Please design the plate that closes the rear of a robot joint's motor and carries its holding brake (1 N m). Z = 0 is the motor housing's end face, positive to the rear.

The housing has a 70 mm bore and is 83.4 mm across. On a 77 mm circle it has M2.5 threads at 30, 150 and 270°, and long M3 screws pass at 90, 210 and 330°. The whole motor must slip through an 84 mm bore. Its stator's laminations end at z = -7, and its windings, 67 mm across, at -3. Three thick leads come out at 180°.

The rotor's rear bearing, 17 x 26 x 5, starts at z = -2, with a 0.8 mm wave spring behind it. A 19.8 mm sleeve turns behind that. The brake, 46 mm across, seats at z = 5 with M2.5 screws on a 40 mm circle at 30, 150 and 270°. Four M2.5 studs for a circuit board stand on a 65.8 mm circle at 60, 135, 225 and 300°. Quantity: 200 a year.

One turned piece of 6061-T6 can centre the bearing, hold back the stator and carry the brake. Its 69.99 mm spigot fits the housing's bore, and the bearing seat of 26.01 mm is tied to it within 0.025 mm, because the two set the rotor's air gap. The bearing can slide there, so the spring preloads it. A 1.2 mm lip with a 21 mm bore backs the spring and clears the turning sleeve by 0.6.

The spigot runs on as a ring 1.1 mm thick. It passes outside the windings with 0.4 mm to spare and ends 0.3 mm from the laminations, so the stator can't creep out.

The rim is 83.4 mm across and 5 thick. Inside it the plate is 7 thick, enough for the M2.5 threads of brake and studs. A notch 14 mm wide, cut in to a radius of 28, lets the leads out; its corners are rounded to 3.5 mm.

The model, in build123d:

```python
"""Brake plate 20. Z = 0 is the joint's output face here; the motor housing's end face, the brief's z = 0, is at z = 67.5."""

import math
from collections import namedtuple
from dataclasses import dataclass
from functools import cache
from build123d import *

@dataclass(frozen=True)
class Gear:
    """One size of cartridge. Z runs from the output face to the rear; sizes that end in _r are radii."""
    size: int
    flange_r: float
    body_r: float
    mount_z: float
    mount_r: float
    mount_m: int
    bolt_ring: float        # thickness of the link's tapped ring
    race_r: float           # bore of the crossed roller bearing
    pilot_r: float
    out_r: float
    out_m: int
    cup_r: float
    cup_length: float
    boss_r: float           # the cup's thick middle
    cup_bolt_r: float
    cup_bolts: int
    cup_m: int
    spline_r: float         # toothed ring, and stator
    spline_width: float
    spline_bolt_r: float
    spline_bolts: int
    stack: float
    end_turn: float
    rotor_r: float
    brake_r: float
    brake_length: float
    board_r: float
    lead_r: float           # the motor's leads are soldered in the board here
    lead_pitch: float
    lead_hole: float
    plug_r: float           # first row of the trunk plugs' pins
    poles: tuple            # contacts for each pole of the bridges' rail, in plugs J1 and J2
    tie_r: float            # tie mount on the link behind the hub
    motor_screw: int        # length of the screws that draw the motor onto the gear

    gear_end = property(lambda g: HUB_FLOOR + g.cup_length)
    spline_z = property(lambda g: g.gear_end - g.spline_width)
    split_z = property(lambda g: g.gear_end + TAPPED_RING)
    front_bearing_z = property(lambda g: g.gear_end + RETAINER_Z + RETAINER)
    wall_end = property(lambda g: g.gear_end + WALL)
    stack_z = property(lambda g: g.wall_end + 1 + g.end_turn)
    stator_end = property(lambda g: g.stack_z + g.stack + g.end_turn)
    keeper_z = property(lambda g: g.stack_z + g.stack + 0.3)
    plate_z = property(lambda g: g.stator_end + 1)
    brake_z = property(lambda g: g.plate_z + PLATE)
    brake_end = property(lambda g: g.brake_z + g.brake_length)
    disc_end = property(lambda g: g.brake_end + NUT_FACE)
    board_z = property(lambda g: g.brake_end + BOARD_RISE)
    ring_z = property(lambda g: g.board_z + BOARD_THICK + READ_HEIGHT)
    tube_end = property(lambda g: g.ring_z + CODE_THICK + COLLAR)
    plate_bolt_r = property(lambda g: (g.spline_r + g.body_r) / 2)
    brake_bolt_r = property(lambda g: g.brake_r - 3)
    pillar_r = property(lambda g: g.board_r - 3.6)
    notch_r = property(lambda g: g.spline_r - 7)


SIZE_20 = Gear(size=20, flange_r=52, body_r=42, mount_z=28, mount_r=47.5, mount_m=4, bolt_ring=9, race_r=35, pilot_r=22, out_r=31, out_m=4,
               cup_r=26, cup_length=29, boss_r=16, cup_bolt_r=12, cup_bolts=8, cup_m=5, spline_r=35, spline_width=7, spline_bolt_r=31, spline_bolts=12,
               stack=13, end_turn=4, rotor_r=23, brake_r=23, brake_length=15, board_r=36.5,
               lead_r=32, lead_pitch=7.8, lead_hole=2.5, plug_r=25.4, poles=(4, 4), tie_r=44, motor_screw=40)
HUB_FLOOR = 5.5
WALL = 8
TAPPED_RING = 6
PLATE, PLATE_SPIGOT, KEEPER = 7, 2, 1.1                            # KEEPER: the brake plate's ring behind the stator
MOTOR_RELIEF = 0.3                                                 # the motor passes the link's bore freely, swollen by its stator too
BALL_R = 13
BALL_WIDTH = 5
SPRING_GAP = 0.8
RETAINER_Z = 1.3
RETAINER = 0.6
NUT_FACE = -7.1
CODE_THICK = 1.5
READ_HEIGHT = 1.3
COLLAR = 4.2
BOARD_THICK = 1.6
BOARD_RISE = 5
PILLARS_AT = (60, 135, 225, 300)
NOTCH_WIDTH, NOTCH_CORNER = 14, 3.5                                # for the motor leads
PILOT_FIT = 0.005
BREAK = 0.4
BALL_SEAT_R = BALL_R + PILOT_FIT
PITCH = {2.5: 0.45, 3: 0.5, 4: 0.7, 5: 0.8, 6: 1.0, 8: 1.25, 12: 1.0, 16: 1.5}
CLEARANCE = {2.5: 2.9, 3: 3.4, 4: 4.5, 5: 5.5, 6: 6.6, 8: 9}
UP, DOWN = (0, 0, 1), (0, 0, -1)
Holes = namedtuple("Holes", "kind d depth way points blind sink", defaults=(False, 0))


def polar(r, angle, z=0.0):
    return (r * math.cos(math.radians(angle)), r * math.sin(math.radians(angle)), z)


def bolt_circle(r, count, z, first=0.0):
    return [polar(r, first + 360 * k / count, z) for k in range(count)]


def at_angles(r, angles, z):
    return [polar(r, angle, z) for angle in angles]


def drill_size(h):
    return round({"tap": h.d - PITCH.get(h.d, 0), "ream": h.d - 0.2}.get(h.kind, h.d), 2)


def drill_depth(h):
    return h.depth + h.blind * {"tap": 3 * PITCH.get(h.d, 0), "ream": 1}.get(h.kind, 0)


def outline(points, plane=Plane.XZ, radius=0):
    """A closed sketch through points; a third number chamfers that corner. On Plane.XZ it is a half section, (r, z)."""
    corners = []
    for k, p in enumerate(points):
        here = Vector(p[0], p[1])
        beside = [Vector(*points[(k + step) % len(points)][:2]) for step in (-1, 1)]
        corners += [here + (q - here).normalized() * p[2] for q in beside] if len(p) > 2 else [here]
    with BuildSketch(plane) as sketch:
        with BuildLine():
            Polyline(*corners, close=True)
        make_face()
        if radius:
            fillet(sketch.vertices(), radius)
    return sketch.sketch


def panel(x, y, plane=Plane.XY, radius=0):
    """A rectangle over the spans x and y."""
    return outline([(x[0], y[0]), (x[1], y[0]), (x[1], y[1]), (x[0], y[1])], plane, radius)


@cache
def hole_shape(h):
    r, core, deep = h.d / 2, drill_size(h) / 2, drill_depth(h)
    mouth = [(0, -0.01), (h.sink / 2, -0.01), (h.sink / 2, 0), (r, h.sink / 2 - r)] if h.sink else [(0, 0), (r, 0)]
    end = [(core, h.depth), (core, deep)] * (core < r) + [(0, deep + core * math.tan(math.radians(20)))] if h.blind else [(0, h.depth)]
    with BuildPart() as hole:
        revolve(outline([*mouth, (r, h.depth), *end]), Axis.Z)
    return hole.part


def cut_holes(patterns):
    """Cuts patterns of holes in the part that is being built."""
    for h in patterns:
        with Locations(*[Plane(p, z_dir=h.way).location for p in h.points]):
            add(hole_shape(h._replace(way=None, points=None)), mode=Mode.SUBTRACT)


Turned = namedtuple("Turned", "profile holes grooves", defaults=((), ()))


def motor_screws(g, z):
    return bolt_circle(g.plate_bolt_r, 3, z, 90)


def brake_plate(g):
    step, floor, rim, bore = g.plate_z + PLATE_SPIGOT, g.plate_z + BALL_WIDTH + SPRING_GAP, g.body_r - MOTOR_RELIEF, BALL_R - 2.5
    return Turned(
        [(BALL_SEAT_R, g.plate_z, BREAK), (g.spline_r - KEEPER, g.plate_z), (g.spline_r - KEEPER, g.keeper_z), (g.spline_r - PILOT_FIT, g.keeper_z, 0.3),
         (g.spline_r - PILOT_FIT, step), (rim, step), (rim, g.brake_z, BREAK), (bore, g.brake_z), (bore, floor), (BALL_SEAT_R, floor)],
        [Holes("drill", CLEARANCE[2.5], PLATE - PLATE_SPIGOT, DOWN, bolt_circle(g.plate_bolt_r, 3, g.brake_z, 30)),
         Holes("drill", CLEARANCE[3], PLATE - PLATE_SPIGOT, DOWN, motor_screws(g, g.brake_z)),
         Holes("tap", 2.5, PLATE, DOWN, bolt_circle(g.brake_bolt_r, 3, g.brake_z, 30) + at_angles(g.pillar_r, PILLARS_AT, g.brake_z))])


g = SIZE_20

piece = brake_plate(g)
with BuildPart() as plate:
    revolve(outline(piece.profile), Axis.Z)
    cut_holes(piece.holes)
    extrude(panel((-g.body_r - 10, -g.notch_r), (-NOTCH_WIDTH / 2, NOTCH_WIDTH / 2), Plane.XY.offset(g.keeper_z), NOTCH_CORNER), amount=g.brake_z - g.keeper_z, dir=UP, mode=Mode.SUBTRACT)

result = plate.part
```
